Stainless canisters, 219 mm in diameter and 352 mm tall, are lowered by hand into a holder on a steel table, centred, clamped and then welded by robot. Design the holder's body.

1. z = 0 is the table's upper face, to which the body is fixed for good.
2. At z = 35 mm, M12 bolts at 0°, 180° and 270° press on the canister. At 90° an M12 copper contact screws in; its head is 44 mm in diameter, bears on the canister and reaches 10 mm out from its wall.
3. Four toggle clamps (2 kN) sit outside at 0°, 90°, 180° and 270°. Each has two M6 screws, 46 mm apart on a level line at z = 174 mm. The clamps' feet reach from z = 148 mm to 200 mm.
4. The torch head sweeps round above z = 280 mm.
5. Hands meet the upper edge at every change.

Yearly need: 400.

A ring with threads on four sides is a piece of thick pipe. I take S235 pipe, 273 mm outside with a 12.5 mm wall, saw it to 205 mm, then drill and tap it.

- **Bore:** 248 mm leaves 14.5 mm all round the canister for centring. The corner of the contact's head lies 121.5 mm from the axis, so it clears the bore by 2.5 mm.
- **Wall:** 12.5 mm gives the M12 jack bolts a thread about one diameter long, so no nuts have to be welded on.
- **Height:** 205 mm backs the clamps' feet above and below their screws, and stays 75 mm under the torch's sweep.
- **Threads:** four M12 at 35 mm and four pairs of M6 at 174 mm, all through the wall, so chips fall out and taps run free.
- **Mouth:** chamfered 0.5 mm inside and out for the hands. The foot is left square for the weld to the table.

The part in CadQuery (millimetres):

```python
"""Clamp sleeve."""

import cadquery as cq

PIPE, PIPE_WALL, SLEEVE_HEIGHT = 273, 12.5, 205
JACK_HEIGHT, TOGGLE_HEIGHT, TOGGLE_SPOTS = 35, 174, [(-23, 0), (23, 0)]
SLEEVE_EDGE = 0.5  # the mouth, which the hands meet at each canister, is chamfered inside and out

result = (
    cq.Workplane("XY")
    .circle(PIPE / 2)
    .circle(PIPE / 2 - PIPE_WALL)
    .extrude(SLEEVE_HEIGHT)
    .faces(">Z")
    .edges()
    .chamfer(SLEEVE_EDGE)
)

# Each drill crosses the whole sleeve, and so makes the holes of two opposite sides
for plane in ("YZ", "XZ"):
    jack_holes = (
        cq.Workplane(plane, origin=(0, 0, JACK_HEIGHT))
        .circle(12 / 2)
        .extrude(PIPE / 2 + 1, both=True)
    )
    toggle_holes = (
        cq.Workplane(plane, origin=(0, 0, TOGGLE_HEIGHT))
        .pushPoints(TOGGLE_SPOTS)
        .circle(6 / 2)
        .extrude(PIPE / 2 + 1, both=True)
    )
    result = result.cut(jack_holes).cut(toggle_holes)
```
